Please design the disc at the end of a small robot arm, to which grippers are screwed.

Datum: the face of the last reducer's output ring.
- The ring is 36 mm across and stands 3 mm out of the arm's housing. It has six M3 threads and a slip hole for a 3 mm dowel, all on a 24 mm circle; the hole lies midway between two threads. Keep 1 mm off the housing.
- The tool face lies 11 mm above the datum and follows ISO 9409-1-50-4-M6: four M6 on a 50 mm circle, a 31.5 mm centring recess, a hole for a 6 mm dowel.
- Tools enter the recess by 2 mm.
- Wires come up the middle through an 8 mm tube and leave sideways to a socket with a 5 mm shank.

The tool weighs up to 2 kg. If it jams, the joint turns with 28 N m. Splashes of coffee occur. 120 a year.

Nearly every surface is round about one axis, so the disc is turned from 6061-T6 and then drilled; anodising protects it from coffee. It is 63 mm across and 13 mm thick, and its underside reaches 2 mm down over the output ring to centre on it.

The recess does two jobs. Its 31.5 mm bore centres the tool, and its depth of 7 mm hides the six M3 heads. They are 3 mm high, so with the tool's 2 mm spigot in place another 2 mm stays free. The socket's 5 mm hole enters from the side at the same level. On their way to it the wires bend over the upper edge of the 12 mm middle hole. A square edge can chafe them, so it is rounded by 1 mm.

Under the heads 4 mm of floor remains. With about 2 kN in each screw, friction holds 6 × 2,000 × 0.15 × 0.012 = 22 N m. The 3 mm dowel takes the other 6 N m, about 530 N, which presses on 3 × 4 mm with 44 MPa.

The M6 threads go right through, so chips and coolant can get out.

The model, in OpenSCAD:

```openscad
// Tool flange. z = 0 is the end of the arm's housing, 3 mm below the face of the output ring; the tool face lies at z = 14.

$fn = 96;
eps = 0.5;

WRIST_3 = 88;
SEAM = 1;  // air between two links
WRIST_3_FACE = 74;

// ISO 9409-1-50-4-M6
TOOL_D = 63;
TOOL_PILOT = 31.5;
TOOL_PCD = 50;
TOOL_RECESS = 7;
LEAD_HOLE = 5;
TOOL_SCREW = 6;
TOOL_DOWEL = 6;
TOOL_DOWEL_DEPTH = 7;

// output ring of the size 14 module
OUT_D = 36;
OUT_PCD = 24;
OUT_CLEAR = 3.4;  // M3

PROUD = 3;
DOWEL_TIGHT = 2.98;
CABLE_HOLE = 12;
CABLE_ROUND = 1;

TOOL_FACE = WRIST_3 - WRIST_3_FACE;
TOOL_FLOOR = TOOL_FACE - TOOL_RECESS;
LEAD_Z = TOOL_FLOOR + 3;

// Inside of the hub: its pilot on the output ring.
hub_r = OUT_D / 2 + 0.02;
HUB_RECESS = [
    [CABLE_HOLE / 2, PROUD],
    [hub_r, PROUD],
    [hub_r, SEAM + 0.4],
    [hub_r + 0.4, SEAM]
];

TOOL_FLANGE = concat(
    HUB_RECESS,
    [
        [TOOL_D / 2 - 0.3, SEAM],
        [TOOL_D / 2, SEAM + 0.3],
        [TOOL_D / 2, TOOL_FACE - 0.5],
        [TOOL_D / 2 - 0.5, TOOL_FACE],
        [TOOL_PILOT / 2 + 0.4, TOOL_FACE],
        [TOOL_PILOT / 2, TOOL_FACE - 0.4],
        [TOOL_PILOT / 2, TOOL_FLOOR]
    ],
    // the wires bend over this rounded edge
    [for (k = [0:16])
        let (a = 90 + 90 * k / 16)
        [CABLE_HOLE / 2 + CABLE_ROUND * (1 + cos(a)),
         TOOL_FLOOR - CABLE_ROUND * (1 - sin(a))]]
);

// Places children on a pitch circle.
module ring(pcd, count, start = 0) {
    for (k = [0:count - 1])
        rotate([0, 0, start + 360 * k / count])
            translate([pcd / 2, 0, 0])
                children();
}

// Blind hole down from z = 0, with the drill's point below its depth.
module blind_hole(d, depth) {
    rotate_extrude()
        polygon([
            [0, -depth - d / 2 / tan(59)],
            [d / 2, -depth],
            [d / 2, eps],
            [0, eps]
        ]);
}

// Holes for the screws and the dowel of the module's output.
module hub_holes() {
    translate([0, 0, PROUD - eps]) {
        ring(OUT_PCD, 6)
            cylinder(d = OUT_CLEAR, h = TOOL_FLOOR - PROUD + 2 * eps);
        ring(OUT_PCD, 1, start = 30)
            cylinder(d = DOWEL_TIGHT, h = TOOL_FLOOR - PROUD + 2 * eps);
    }
}

module tool_holes() {
    translate([0, 0, SEAM - eps])
        ring(TOOL_PCD, 4, start = 45)
            cylinder(d = TOOL_SCREW, h = TOOL_FACE - SEAM + 2 * eps);

    translate([TOOL_PCD / 2, 0, TOOL_FACE])
        blind_hole(TOOL_DOWEL, TOOL_DOWEL_DEPTH);

    translate([0, TOOL_D / 2 + eps, LEAD_Z])
        rotate([90, 0, 0])
            cylinder(d = LEAD_HOLE, h = (TOOL_D - TOOL_PILOT) / 2 + 1 + eps);
}

difference() {
    rotate_extrude($fn = 192)
        polygon(TOOL_FLANGE);
    hub_holes();
    tool_holes();
}
```
